- The moving plate of a holding brake: springs press it on a friction disc, a ring-shaped electromagnet pulls it off.
- Between the disc's face and the magnet's poles there are 4.02 mm. The magnet can lift the springs over 0.22 mm at most, and the disc wears.
- Magnet poles: radius 7 to 12.5, and 19.5 to 25.5. Flux must cross between them through this part.
- Friction ring on the disc: radius 16.4 to 20.2.
- Six springs push with 197 N in all, at radius 22.5, 0° and every 60°.
- Three fixed posts, diameter 4.4, at radius 23, at 30/150/270°, guide it and stop it turning. Free play there: about 0.25°.
- Two coil leads pass at 90°, beyond radius 21.
- Torque on this part: 1.1 N m. Quantity: 20,000 a year.

Thickness decides most here. At 3.9 mm the plate leaves a new gap of 0.12 mm, so the disc may wear by 0.1 mm before the magnet fails to lift it. It also gives the flux 2π x 12.5 x 3.9 = 306 mm² where it leaves the inner pole, close to that pole's 337 mm².

The outline is a ring, 51 mm outside and 14 mm inside, that covers both poles. It is blanked from DC01, a soft low-carbon steel that carries flux well, then ground on both faces for the gap and nickel plated.

Three open notches, 4.5 mm wide, ride on the posts. The 0.1 mm of play at radius 23 is 0.25°, too fine for a blanked edge, so the notches are broached. Each takes 1.1/(3 x 0.023) = 16 N. They end at radius 20.65 and the 5.4 mm lead notch at 20.8, so the friction ring always runs on a whole face.

The model, in CadQuery:

```python
"""Armature."""

import math
import cadquery as cq

BRAKE_D = 51
YOKE_BORE_D = 14
WIRE_SLOT_W = 5.4
ARMATURE_T = 3.9
SPACER_R = 23
SPACER_A = 30
SPACER_D = 4.4
GUIDE_PLAY = 0.1
GUIDE_R = SPACER_R - 0.1  # the armature's notches ride on the spacers
GUIDE_W = SPACER_D + GUIDE_PLAY
REACH = 12  # the round-ended slots run outward past the rim


# A ring with a notch for the coil's leads, and one for each guide
armature = (
    cq.Workplane("XY")
    .circle(BRAKE_D / 2)
    .circle(YOKE_BORE_D / 2)
    .extrude(ARMATURE_T)
    .pushPoints([(0, SPACER_R + 0.5 + REACH / 2)])
    .slot2D(REACH + WIRE_SLOT_W, WIRE_SLOT_W, 90)
    .cutBlind(ARMATURE_T)
    .polarArray(GUIDE_R + REACH / 2, SPACER_A, 360, 3)
    .slot2D(REACH + GUIDE_W, GUIDE_W)
    .cutBlind(ARMATURE_T)
)

# Round the notches' corners at the rim
armature = (
    armature.edges("|Z")
    .filter(lambda e: math.hypot(e.Center().x, e.Center().y) > BRAKE_D / 2 - 0.01 and abs(e.Center().y) > 1)
    .fillet(1.5)
)

result = armature
```
